A rock breaker's boom turns on a 55 mm pin between two turret cheeks. Design the bearing housing at the boom's foot, 40 a year.

The middle of the boom is the datum. The cheeks' inner faces stand at ±116, and thin shims go in between. Two bronze bushes, 65 outside and 70 long, are pressed in, each behind a dust seal 4 wide that sits in the same bore. The boom's side walls are 8 mm plates with outer faces at ±105. They are cut to suit your part and welded to it.

The lift cylinder loads the pivot with 126 kN, shared by both bushes. Slewing against a stuck stone adds a twist of 6.6 kN m, which the bushes take as a couple.

One tube right through the boom keeps both bushes in line, which two short housings would not. I turn it from S355 tube, since it must weld to the walls. The bore is finished to 65 after welding, because the weld heat pulls it.

The length is 230, which leaves 1 mm at each cheek for the shims. With the seals at the ends, the bushes' middles lie about 75 from the centre. The worse one carries 63 kN of push and 6.6 / 0.15 = 44 kN of twist, together 107 kN, or 28 MPa on the bronze.

An outside of 100 gives a 17.5 mm wall. The bushes' middles lie 26 mm inside those of the side walls, so the tube bends with 2.8 kN m, about 34 MPa. The ends are chamfered, 1 mm outside and 0.5 in the bore, where the seals go in.

The model, in build123d:

```python
"""Foot boss."""

import math
from collections import namedtuple
from build123d import *

END_PLAY = 1
EDGE = 1
CHEEK_Y = 116
BUSH_OD = {40: 50, 50: 60, 55: 65}
FOOT_BOSS_OD, FOOT_BOSS_L = 100, 2 * (CHEEK_Y - END_PLAY)
STICK_BOSS_L, STICK_BOSS_OD, SMALL_BOSS_OD = 172, 85, 75
FORK_Y = STICK_BOSS_L / 2 + END_PLAY
Size = namedtuple("Size", "bore od rod head_od pin eye_od eye_w flat")
SMALL = Size(80, 95, 50, 119, 40, 90, 70, 38)


def xy(p):
    return Vector(*tuple(p)[:2])


def course(points, radii, closed=False):
    """Straights and arcs along points, with each corner rounded by its radius."""
    marks, n = [], len(points)
    for k, (p, r) in enumerate(zip(points, radii)):
        if not r:
            marks.append((p,))
            continue
        u, v = (points[k - 1] - p).normalized(), (points[(k + 1) % n] - p).normalized()
        half = math.radians(u.get_angle(v)) / 2
        marks.append((p + u * (r / math.tan(half)), p + (u + v).normalized() * (r / math.sin(half) - r), p + v * (r / math.tan(half))))
    edges = []
    for k, mark in enumerate(marks):
        if len(mark) == 3:
            edges.append(Edge.make_three_point_arc(*mark))
        if (closed or k < n - 1) and (marks[(k + 1) % n][0] - mark[-1]).length > 1e-6:
            edges.append(Edge.make_line(mark[-1], marks[(k + 1) % n][0]))
    return Wire(edges)


def outline(corners):
    """A face through corners (x, y) or (x, y, radius)."""
    corners = [tuple(c) for c in corners]
    if sum(xy(a).cross(xy(b)).Z for a, b in zip(corners, corners[1:] + corners[:1])) < 0:
        corners.reverse()
    return Face(course([xy(c) for c in corners], [c[2] if len(c) > 2 else 0 for c in corners], closed=True))


def turned(profile):
    """A solid of revolution about Z, from its half section (r, z)."""
    with BuildPart() as part:
        revolve(Plane.XZ * outline(profile), Axis.Z)
    return part.part


def sleeve(od, bore, z0, z1, outer=0, inner=0):
    """The half section of a ring, with its edges chamfered."""
    r, s = od / 2, bore / 2
    outside = [(r - outer, z0), (r, z0 + outer), (r, z1 - outer), (r - outer, z1)] if outer else [(r, z0), (r, z1)]
    return outside + ([(s + inner, z1), (s, z1 - inner), (s, z0 + inner), (s + inner, z0)] if inner else [(s, z1), (s, z0)])


EYE_Y = SMALL.eye_w / 2 + END_PLAY
LINK_EYE_L = FORK_Y - END_PLAY - EYE_Y
BOSSES = {"Foot boss": (FOOT_BOSS_OD, 55, FOOT_BOSS_L), "Stick boss": (STICK_BOSS_OD, 50, STICK_BOSS_L),
          "Nose boss": (SMALL_BOSS_OD, 40, STICK_BOSS_L), "Link eye": (SMALL_BOSS_OD, 40, LINK_EYE_L)}
name = "Foot boss"

od, d, length = BOSSES[name]

result = turned(sleeve(od, BUSH_OD[d], -length / 2, length / 2, EDGE, EDGE / 2))
```
